- Closes the lower end of a gear case and holds the fast input shaft, which turns at 2,930 rpm.
- Datum: its seat on the ring gear above, a face 96 mm across with a 61.5 mm bore. The joint must hold oil.
- Six M6 screws come up through it on an 85.5 mm circle.
- Ball bearing 20 x 42 x 12 mm, centred on the datum plane; it must be held both ways.
- Shaft seal 18 x 35 x 7 mm, from 11 to 18 mm below.
- A base plate with a 50 mm hole begins 15 mm below. The coupling turns from 21 mm below.
- Inside: oil at up to 95 °C and about 0.5 bar. 300 a year.

Pressure pushes the cover off with only about 150 N, and the shaft's side load is small, so 6061 aluminium is strong enough. Every feature but the screw holes runs round one axis, and I turn it from bar in two chuckings.

The upper spigot, 61.46 mm across and 11 mm long, centres the shaft on the ring gear and carries an O-ring groove. The bearing drops into a 42 mm bore from above, rests on a shoulder, and is kept by a circlip in a 44.5 mm groove. Under the shoulder the bore narrows to 36 and then 30 mm, clear of the shaft and its circlip.

The seal goes in from below, into a 35 mm bore 8 mm deep. A 49.9 mm boss round it reaches 19 mm down, through the start of the plate's hole and 2 mm short of the coupling. The flange is 6 mm thick.

The model, in FreeCAD:

```python
"""Input cover. It carries the sun shaft's bearing and seal. Its flange seats on the ring gear at z = 0"""

import math
import FreeCAD as App
import Part
from FreeCAD import Vector

CLEAR = {3: 3.4, 4: 4.5, 5: 5.5, 6: 6.6, 8: 9, 10: 11, 12: 13}
LEAD_IN = 0.5  # chamfer of hole mouths, bores and spigots
PILOT_PLAY, PLATE_PLAY = 0.04, 0.1  # come off the spigots; the bellows coupling takes up what those in the base plate leave
FLANGE_SEAT_Z = -130
CARTRIDGE_CIRCLE = 85.5
INPUT_BOSS_D = 50
SUN_BEARING = (20, 42, 12)
INPUT_SEAL = (18, 35, 7)
BORE_CLIP = (44.5, 1.85, 1.75)
GROOVE_FOR_CORD = {2: (2.65, 1.6), 3: (4, 2.4)}  # O-ring grooves: width, depth
FLANGE_D, CARTRIDGE_FLANGE_T = 96, 10
RING_FACE_Z = FLANGE_SEAT_Z - CARTRIDGE_FLANGE_T
RING_FLANGE_T = 5
RING_CLEAR_D = 61.5  # below the teeth: the broach passes right through, and the input cover centres here
COVER_FACE_Z = RING_FACE_Z - RING_FLANGE_T
INPUT_TOP, INPUT_RING_Z, INPUT_FLANGE_T, INPUT_BOTTOM = -134, -140, 6, -164
INPUT_LIP_D, INPUT_LIP_H, INPUT_NECK_D = 36, 3, 30  # under the bearing's outer ring; behind the seal
SUN_BEARING_TOP = -139


def polar(radius, angle):
    return radius * math.cos(math.radians(angle)), radius * math.sin(math.radians(angle))


def bolt_circle(diameter, count, start=0):
    return [polar(diameter / 2, start + 360 * k / count) for k in range(count)]


def broken(steps):
    """A turned contour of (diameter, z) corners; a third number chamfers that corner."""
    points = []
    for k, (d, z, *size) in enumerate(steps):
        if not size:
            points.append((d, z))
            continue
        for other in (steps[k - 1], steps[(k + 1) % len(steps)]):
            run = math.hypot((other[0] - d) / 2, other[1] - z)
            points.append((d + (other[0] - d) * size[0] / run, z + (other[1] - z) * size[0] / run))
    return points


def section(steps):
    """Half the section of a turned piece, to be revolved about z."""
    points = [Vector(d / 2, 0, z) for d, z in broken(steps)]
    return Part.Face(Part.makePolygon(points + points[:1]))


def ring_groove(d, z, cord, inside=False):
    """The corners of an O-ring groove in an outside diameter or a bore, with z rising."""
    width, depth = GROOVE_FOR_CORD[cord]
    floor = d + 2 * depth if inside else d - 2 * depth
    return [(d, z - width / 2), (floor, z - width / 2), (floor, z + width / 2), (d, z + width / 2)]


CARTRIDGE_SCREWS = bolt_circle(CARTRIDGE_CIRCLE, 6, 30)


def shifted(steps, origin):
    return [(d, z - origin, *c) for d, z, *c in steps]


INPUT_FIT_D = RING_CLEAR_D - PILOT_PLAY
SUN_BEARING_Z = SUN_BEARING_TOP - SUN_BEARING[2]
INPUT_SEAL_SEAT = INPUT_BOTTOM + INPUT_SEAL[2] + 1
INPUT_COVER = shifted([(INPUT_SEAL[1], INPUT_BOTTOM, 0.8), (INPUT_BOSS_D - PLATE_PLAY, INPUT_BOTTOM, LEAD_IN), (INPUT_BOSS_D - PLATE_PLAY, COVER_FACE_Z - INPUT_FLANGE_T), (FLANGE_D, COVER_FACE_Z - INPUT_FLANGE_T, LEAD_IN),
                       (FLANGE_D, COVER_FACE_Z, LEAD_IN), (INPUT_FIT_D, COVER_FACE_Z), *ring_groove(INPUT_FIT_D, INPUT_RING_Z, 2), (INPUT_FIT_D, INPUT_TOP, LEAD_IN),
                       (SUN_BEARING[1], INPUT_TOP, LEAD_IN), (SUN_BEARING[1], SUN_BEARING_TOP + BORE_CLIP[1]), (BORE_CLIP[0], SUN_BEARING_TOP + BORE_CLIP[1]),
                       (BORE_CLIP[0], SUN_BEARING_TOP), (SUN_BEARING[1], SUN_BEARING_TOP), (SUN_BEARING[1], SUN_BEARING_Z), (INPUT_LIP_D, SUN_BEARING_Z), (INPUT_LIP_D, SUN_BEARING_Z - INPUT_LIP_H),
                       (INPUT_NECK_D, SUN_BEARING_Z - INPUT_LIP_H), (INPUT_NECK_D, INPUT_SEAL_SEAT), (INPUT_SEAL[1], INPUT_SEAL_SEAT)], COVER_FACE_Z)

cover = section(INPUT_COVER).revolve(Vector(0, 0, 0), Vector(0, 0, 1), 360)
for x, y in CARTRIDGE_SCREWS:
    cover = cover.cut(Part.makeCylinder(CLEAR[6] / 2, INPUT_FLANGE_T, Vector(x, y, -INPUT_FLANGE_T)))

result = cover
Part.show(result)
```
